- Lid over the power electronics at a spray drone's tail. It also carries two satellite antennas.
- Datum: middle of the rear cross member, level with the rim of the tray below. x sideways, y forward, z up.
- Tray rim: 320 mm wide, from y = 21 to y = −112, its front corners cut off at 45° from x = ±112 on the front edge to y = −27 on the sides, its rear corners rounded to 30 mm, with a soft foam strip, 3 mm thick, to be squeezed to 2.2 mm.
- Tray towers at x = ±112, y = −88, top at z = 20.2, for 2.9 mm tapping screws from below.
- Battery socket: 46 × 34 mm, centred on y = −5, rising to z = 48. Its flange, 68 × 44 mm, lies at z = 20 under the same foam, with M3 threads at x = ±28.5. The battery's plug comes down on it from the front.
- Antennas: 23.4 mm across, 30 mm long, upright, with open sky and nothing metallic above.
- Sun, rain, hosing. 500 a year.

Sun and radio rule out metal and most cheap plastics; ASA weathers well and lets the satellite signal through. The cover is injection moulded with a 2.5 mm wall and 3° of draft on the outer wall, 2° on the antenna stubs and 1.5° on the walls of the step.

The roof falls toward the tail, so water runs off. Round the battery socket the cover drops to a walled step, 68 mm wide and open to the front. The plug can get in, and water can get out. The step's floor presses the foam on the socket's flange, with a 47 × 35 mm opening for the socket and two screw holes.

The antennas go into two hollow stubs at x = ±137, 68 mm high, which lift most of each above the roof. They are glued in from below.

Bosses inside meet the tray's towers and take the tapping screws from underneath, so the roof has no screw holes to leak.

CAD program (build123d, mm):

```python
"""Rear cover. z = 0 is its lower edge, which stands on the squeezed foam, 2.2 mm above the tray's rim."""

from functools import cache
from math import radians, tan
from build123d import *

CLEAR = {3: 3.4, 4: 4.5, 5: 5.5, 6: 6.6, 8: 9}  # ISO 273 clearance holes
COVER_WALL, COVER_DRAFT = 2.5, 3
TAIL = dict(half=160, length=112, corner=30, depth=50, towers=[(112, -88, 18)], drain=(95, -70))
PILOT_D = 2.3
STUB_AT, STUB_D, STUB_TOP = (137, -77), 28, 68
PLUG_W = 46
PLUG_L = 34
PLUG_H = 48
PLUG_AFT = 5
PLUG_FLANGE = (68, 44)
PLUG_DECK = 20
PLUG_BOSS_X = 28.5
SIDES = (1, -1)


def rod(at, direction, d, length, end_d=None):
    """A cylinder, or a cone to end_d, from a point along a direction."""
    plane = Plane(origin=at, z_dir=direction)
    return Solid.make_cone(d / 2, end_d / 2, length, plane) if end_d else Solid.make_cylinder(d / 2, length, plane)


def outline(*corners):
    """A flat face through (x, y) or (x, y, radius) corners."""
    with BuildSketch() as sketch:
        with BuildLine():
            Polyline(*[c[:2] for c in corners], close=True)
        make_face()
        for x, y, radius in (c for c in corners if len(c) == 3):
            fillet(sketch.vertices().sort_by_distance((x, y, 0))[0], radius)
    return sketch.sketch


def turned(*corners):
    """A solid of revolution about z through (radius, z) corners."""
    with BuildPart() as body:
        with BuildSketch(Plane.XZ):
            add(outline(*corners))
        revolve(axis=Axis.Z)
    return body.part


def faceted(faces, radius, inset=0, buried=False):
    """A convex body with rounded edges, alike on both sides of x = 0. A face is a point and its outward direction.
    The underside of a body that is buried in another stays sharp."""
    with BuildPart() as body:
        Box(1500, 1500, 1500)
        for (x, y, z), (u, v, w) in faces:
            for side in SIDES if u else (1,):
                split(bisect_by=Plane(origin=(side * x, y, z), z_dir=(side * u, v, w)).offset(-inset), keep=Keep.BOTTOM)
        if radius:
            sharp = min(body.faces(), key=lambda f: f.normal_at().Z).edges() if buried else []
            fillet([e for e in body.edges() if e not in sharp], radius - inset)
    return body.part


def rear_plan(inset=0):
    x, rear, front, corner = TAIL["half"] - inset, inset - TAIL["length"], 21 - inset, TAIL["corner"] - inset
    shift = inset * tan(radians(22.5))
    return outline((-x, rear, corner), (x, rear, corner), (x, -27 - shift, 16 - inset), (112 - shift, front, 16 - inset),
                   (shift - 112, front, 16 - inset), (-x, -27 - shift, 16 - inset))


def skirt(plan, roof, radius, inset):
    """A drafted wall on a plan, closed by a sloping roof with a rounded edge."""
    with BuildPart() as body:
        extrude(plan, 90, dir=(0, 0, 1), taper=COVER_DRAFT)
        split(bisect_by=roof.offset(-inset), keep=Keep.BOTTOM)
        fillet(body.faces().filter_by(lambda f: f.normal_at().Z > 0.9).edges(), radius - inset)
    return body.part


def plug_recess(inset):
    """A walled step in the rear cover, open to the front, in which the battery's plug meets its socket."""
    width, length = PLUG_FLANGE
    with BuildPart() as step:
        with BuildSketch(Plane.XY.offset(PLUG_DECK + COVER_WALL - inset)):
            RectangleRounded(width + 2 * inset, length + 2 * (PLUG_AFT + 6 + inset), 6 + inset)
        extrude(amount=60, taper=-1.5)
    return step.part


@cache
def rear_body(inset=0):
    with BuildPart() as cover:
        add(skirt(rear_plan(inset), Plane(origin=(0, 21, 52), z_dir=(0, -0.13, 1)), 9, inset))
        add(faceted([((0, 0, 58), (0, -0.1, 1)), ((92, 0, 58), (0.7, -0.1, 1)), ((0, -74, 50), (0, -0.7, 1)), ((0, 2, 58), (0, 1, 0.6)),  # crown
                     ((0, 21, 45), (0, 0.13, -1))], 9, inset, buried=True))
        for side in SIDES:  # antenna stubs
            add(Pos(side * STUB_AT[0], STUB_AT[1]) * turned((0, 20), (STUB_D / 2 + 1 - inset, 20), (STUB_D / 2 - 0.7 - inset, STUB_TOP - inset, 4 - inset),
                                                            (0, STUB_TOP - inset)))
        add(plug_recess(inset), mode=Mode.SUBTRACT)
    return cover.part


def towers(end):
    return [(side * x, y, z) for x, y, z in end["towers"] for side in SIDES]


def cover_shell(body, end):
    """A cover's wall, with a boss over each of its tray's towers."""
    with BuildPart() as cover:
        add(body())
        add(body(COVER_WALL), mode=Mode.SUBTRACT)
        for at in towers(end):
            add(rod(at, (0, 0, 1), 5.8, 40, 6.6) & body(COVER_WALL / 2))
            add(rod(at, (0, 0, 1), PILOT_D + 0.1, 14, PILOT_D - 0.2), mode=Mode.SUBTRACT)
    return cover.part


with BuildPart() as cover:
    add(cover_shell(rear_body, TAIL))
    with BuildSketch(), Locations((0, -PLUG_AFT)):
        RectangleRounded(PLUG_W + 1, PLUG_L + 1, 2)
        with GridLocations(2 * PLUG_BOSS_X, 1, 2, 1):
            Circle(CLEAR[3] / 2)
    extrude(amount=PLUG_H, mode=Mode.SUBTRACT)

result = cover.part
```
